Behind a gripper's ejector, this body takes in air at 3 to 8 bar and houses two valves, one for the ejector's 420 Nl/min and one for blow-off; 1,500 a year. From the point on its front face midway between the ejector's two nozzles (x across, z up), two nozzle spigots 10 mm thick enter 5 mm deep at (±16, 0), blow-off air leaves at (-35.5, 2), vacuum is sensed at (0, 6.5), and M3 screws hold it at (-6, 14), (20, 14), (5, -9.5) and (27, -9.5). A G3/8 hose fitting arrives from behind at (-29.5, 8.5). The valves' 12 mm pistons slide vertically between a plate at z = -21 and 10 mm seats at z = 4. Right of x = -17, a sealed electronics bay needs the room from 16 mm back: it holds two pilot valves with 1.5 mm ports and a circuit board at z = 12, with pressure sensors underneath at x = 0 and 10, 12.3 mm back.

Bores that cross in three directions must hold 8 bar beside each other, so the body is milled from a 6061-T6 block in five set-ups and anodised.

The bay's room makes it L-shaped. A column 24.5 mm wide and 55 mm deep takes inlet and valves; a bar only 15.5 mm deep reaches across behind both nozzles. An 8 mm supply bore runs over both seats. From the first valve a 7 mm gallery crosses the bar and feeds both nozzles; its end is plugged.

The pilots screw to the column's side, where their ports meet short drillings: supply above, exhaust below, and between them a riser down to each piston. A drop-shaped pocket under each valve joins riser and bore and holds one O-ring, so the bottom plate seals both. Pilot exhaust leaves through the rear face, so it doesn't pressurise the bay. The sensors seal in 3.4 mm seats with lead-ins.

The part in CadQuery (millimetres):

```python
"""Valve body. Air enters at the rear and stands on both seats. The vacuum valve feeds the nozzles by the gallery, the blow-off valve the vacuum room.

The front face lies at y = 47, and y grows toward the rear; x and z count from midway between the nozzles."""

from math import acos, cos, radians, sin, tan
import cadquery as cq

X, Y, Z = cq.Vector(1, 0, 0), cq.Vector(0, 1, 0), cq.Vector(0, 0, 1)
SIDES = (1, -1)
G38_D = 16.66
M3_CLEAR = 3.4
EJ_HALF_W = 41.5
EJ_HALF_H = 21
FEED_Y = 47
FRAME_Y = 53
INLET_Y = 102
TRAIN_X = 16
SPIGOT_D = 10
COLUMN_X, COLUMN_R, LABEL, LABEL_DEPTH = -17, 4, (-39.5, 52, -24.5, 78), 0.4
BAR_X, BAR_Y, BAR_BOTTOM, BAR_TOP, FLANGE_HALF_H, BODY_R = 38, 62.5, -15, 12, 17.5, 4
BODY_BOTTOM = -EJ_HALF_H
RELIEF, RELIEF_Z = (-9, FRAME_Y, 27, BAR_Y + 4), 11
INLET_AT, INLET_THREAD_L, INLET_DRILL_D, INLET_DEPTH = (-29.5, 8.5), 12, 15.25, 14  # depths count from the spot face
SPOT_D, SPOT_DEPTH = 23, 2  # the sealing face of a G3/8 port to ISO 1179-1
SPOT_Y = INLET_Y - SPOT_DEPTH
SUPPLY_AT, SUPPLY_D = (INLET_AT[0], 10), 8
VALVES = {"vacuum valve": (-26, 57), "blow-off valve": (-32, 77)}
VALVE_D = 12
SEAT_D = 10
SEAT_Z = 4
GALLERY_D = 7
PLUG_L = 8
GALLERY_Y = VALVES["vacuum valve"][1]
BLOW_AT, BLOW_D, SENSE_AT, SENSE_D = (-35.5, 2), 3, (0, 6.5), 2
FACE_SEAT_D = 7.2
FACE_SEAT_DEPTH = 1.15
FEED_D = 6
SPIGOT_DEPTH = 6
SENSOR_SPOTS, SENSOR_SEAT_D, SENSOR_SEAT_DEPTH = [(SENSE_AT[0], 59.3), (10, 59.3)], 3.4, 2.2  # vacuum, air pressure
SENSOR_FLOORS, SENSOR_BORE, SENSOR_LEAD = (SENSE_AT[1], 0), 1.5, 0.4
DOWELS = [(5, 59.5), (24.5, 59.5)]
DOWEL_D = 2
DOWEL_DEPTH = 4
BODY_SCREWS, COVER_SCREWS = [(-6, 14), (20, 14), (5, -9.5), (27, -9.5)], [(-1.5, -9.5), (34, 6.5)]
BOARD_SCREWS = [(-12, 60), (30, 60)]
PLATE_SCREWS = [(-37.3, 51.5), (-37.3, 65), (-21.2, 75), (-33, 90)]
PILOT_YS = (68, 83)
PILOT_Z = 3.5
PILOT_SCREW_Y = 3.5
PILOT_PITCH, PILOT_PORT_D, RISER_X, RISER_D = 3.5, 1.5, -23.5, 2.2  # a riser leads from each working port down to its piston
VENT_AT, VENT_D = (-19.7, -0.8), 3  # the pilots exhaust through the rear face, outside the cover
POCKET_RS, POCKET_L = (8, 4), 10.2  # round each bore and its riser, as long as the outside of a 16 x 1.5 ring


def pegs(body, points, way, d, length, draft=0):
    """Round holes from each point along way; with draft they narrow from d as they go."""
    if draft:
        end_r = d / 2 - length * tan(radians(draft))
        tools = [cq.Solid.makeCone(d / 2, end_r, length, cq.Vector(point), way) for point in points]
    else:
        tools = [cq.Solid.makeCylinder(d / 2, length, cq.Vector(point), way) for point in points]
    return body.cut(cq.Workplane().newObject(tools))


def tapped(body, points, way, thread, drill, length, depth):
    body = pegs(body, points, way, thread, length)
    return pegs(body, points, way, drill, depth)


def at_y(spots, y):
    return [(x, y, z) for x, z in spots]


def at_z(spots, z):
    return [(x, y, z) for x, y in spots]


def panel(u0, v0, u1, v1, z, height, radius):
    """A rounded plate between two corners."""
    return (
        cq.Workplane("XY", origin=((u0 + u1) / 2, (v0 + v1) / 2, z))
        .rect(abs(u1 - u0), abs(v1 - v0))
        .extrude(height)
        .edges("|Z")
        .fillet(radius)
    )


PILOT_SCREWS = [(COLUMN_X, y + s * PILOT_SCREW_Y, PILOT_Z) for y in PILOT_YS for s in SIDES]
PILOT_PORTS = [((COLUMN_X, y, PILOT_Z + k * PILOT_PITCH), COLUMN_X - x) for y in PILOT_YS for k, x in ((1, SUPPLY_AT[0] + 1), (0, RISER_X), (-1, VENT_AT[0]))]  # mouth, depth
RISERS, RISER_L = [(RISER_X, y) for y in PILOT_YS], PILOT_Z + PILOT_PORT_D / 2 - BODY_BOTTOM
VENT_L = INLET_Y - PILOT_YS[0] + 1
BODY_PLAN = [(-EJ_HALF_W, FEED_Y), (BAR_X, FEED_Y), (BAR_X, BAR_Y), (COLUMN_X, BAR_Y), (COLUMN_X, INLET_Y), (-EJ_HALF_W, INLET_Y)]
TAP_PLATE, TAP_COVER, TAP_BOARD, TAP_PILOT = (3, 2.5, 6, 7.5), (3, 2.5, 10.5, 12), (2.5, 2.05, 5.2, 6.4), (1.6, 1.25, 3.7, 4.6)


def drilled(body, points, way, d, depth):
    """Holes that end in the point of a 140 degree drill."""
    body = pegs(body, points, way, d, depth)
    tips = [cq.Solid.makeCone(d / 2, 0, d / 2 / tan(radians(70)), cq.Vector(point) + way * depth, way) for point in points]
    return body.cut(cq.Workplane().newObject(tips))


def ring_pocket(valve, riser):
    """The drop-shaped room under a valve, through which its riser reaches the piston."""
    wide, narrow = POCKET_RS
    flank = acos((wide - narrow) / POCKET_L)
    u, v = cos(flank), sin(flank)
    toward_riser = (riser[0] - valve[0], riser[1] - valve[1], 0)
    return (
        cq.Workplane(cq.Plane(origin=(*valve, BODY_BOTTOM), xDir=toward_riser, normal=(0, 0, 1)))
        .moveTo(wide * u, wide * v)
        .threePointArc((-wide, 0), (wide * u, -wide * v))
        .lineTo(POCKET_L + narrow * u, -narrow * v)
        .threePointArc((POCKET_L + narrow, 0), (POCKET_L + narrow * u, narrow * v))
        .close()
        .extrude(FACE_SEAT_DEPTH)
    )


far = BAR_X + 10
body = (
    cq.Workplane("XY", origin=(0, 0, BODY_BOTTOM))
    .polyline(BODY_PLAN)
    .close()
    .extrude(EJ_HALF_H - BODY_BOTTOM)
    .edges("|Z and <X and >Y")
    .fillet(COLUMN_R)
)
for y, radius, levels in ((FEED_Y, 0, (FLANGE_HALF_H, -FLANGE_HALF_H)), (FRAME_Y, BODY_R, (BAR_TOP, BAR_BOTTOM))):  # steps
    for s, z in zip(SIDES, levels):
        step = cq.Workplane("XY", origin=(COLUMN_X, y, z)).rect(far - COLUMN_X, INLET_Y - y, centered=False).extrude(s * EJ_HALF_H)
        if radius:
            step = step.edges("|Z and <X and <Y").fillet(radius)
        body = body.cut(step)
body = body.cut(panel(*RELIEF, RELIEF_Z, BAR_TOP - RELIEF_Z, 2))
body = body.cut(panel(*LABEL, EJ_HALF_H, -LABEL_DEPTH, 2))

# G3/8 inlet, supply bore, valve bores and seats
body = pegs(body, at_y([INLET_AT], INLET_Y), -Y, SPOT_D, SPOT_DEPTH)
body = tapped(body, at_y([INLET_AT], SPOT_Y), -Y, G38_D, INLET_DRILL_D, INLET_THREAD_L, INLET_DEPTH)
body = drilled(body, at_y([SUPPLY_AT], INLET_Y), -Y, SUPPLY_D, INLET_Y - GALLERY_Y + SEAT_D / 2)
body = pegs(body, at_z(VALVES.values(), BODY_BOTTOM), Z, VALVE_D, SEAT_Z - BODY_BOTTOM)
body = pegs(body, at_z(VALVES.values(), BODY_BOTTOM + FACE_SEAT_DEPTH), Z, VALVE_D + 1, 0.5, 45)
body = drilled(body, at_z(VALVES.values(), SEAT_Z), Z, SEAT_D, SUPPLY_AT[1] - SEAT_Z)

# gallery with its M8 x 1 plug, nozzle feeds, blow-off and sensing drillings
body = tapped(body, [(BAR_X, GALLERY_Y, 0)], -X, 8, GALLERY_D, PLUG_L + 1, BAR_X - VALVES["vacuum valve"][0])
feeds = [(s * TRAIN_X, FEED_Y, 0) for s in SIDES]
body = pegs(body, feeds, Y, SPIGOT_D, SPIGOT_DEPTH)
body = pegs(body, feeds, Y, SPIGOT_D + 1, 0.5, 45)
body = pegs(body, feeds, Y, FEED_D, GALLERY_Y - FEED_Y)
body = pegs(body, at_y([BLOW_AT], FEED_Y), Y, BLOW_D, VALVES["blow-off valve"][1] - FEED_Y)
body = pegs(body, at_y([SENSE_AT], FEED_Y), Y, SENSE_D, SENSOR_SPOTS[0][1] + 1 - FEED_Y)
body = pegs(body, at_y([BLOW_AT, SENSE_AT], FEED_Y), Y, FACE_SEAT_D, FACE_SEAT_DEPTH)
body = pegs(body, at_z(SENSOR_SPOTS, RELIEF_Z), -Z, SENSOR_SEAT_D, SENSOR_SEAT_DEPTH)
body = pegs(body, at_z(SENSOR_SPOTS, RELIEF_Z), -Z, SENSOR_SEAT_D + 2 * SENSOR_LEAD, SENSOR_LEAD, 45)
for spot, floor in zip(SENSOR_SPOTS, SENSOR_FLOORS):
    body = pegs(body, at_z([spot], RELIEF_Z), -Z, SENSOR_BORE, RELIEF_Z - floor)

# pilot air
for mouth, depth in PILOT_PORTS:
    body = pegs(body, [mouth], -X, PILOT_PORT_D, depth)
body = pegs(body, at_z(RISERS, BODY_BOTTOM), Z, RISER_D, RISER_L)
body = pegs(body, at_y([VENT_AT], INLET_Y), -Y, VENT_D, VENT_L)
for valve, riser in zip(VALVES.values(), RISERS):
    body = body.cut(ring_pocket(valve, riser))

# screw and dowel holes
body = pegs(body, at_y(BODY_SCREWS, FEED_Y), Y, M3_CLEAR, FRAME_Y - FEED_Y)
body = pegs(body, at_y([spot for spot in BODY_SCREWS if spot[1] < 0], FRAME_Y), Y, 6, BAR_Y - FRAME_Y)
body = pegs(body, at_z(DOWELS, RELIEF_Z), -Z, DOWEL_D, DOWEL_DEPTH)
body = tapped(body, at_z(PLATE_SCREWS, BODY_BOTTOM), Z, *TAP_PLATE)
body = tapped(body, at_y(COVER_SCREWS, BAR_Y), -Y, *TAP_COVER)
body = tapped(body, at_z(BOARD_SCREWS, BAR_TOP), -Z, *TAP_BOARD)
body = tapped(body, PILOT_SCREWS, -X, *TAP_PILOT)

result = body
```
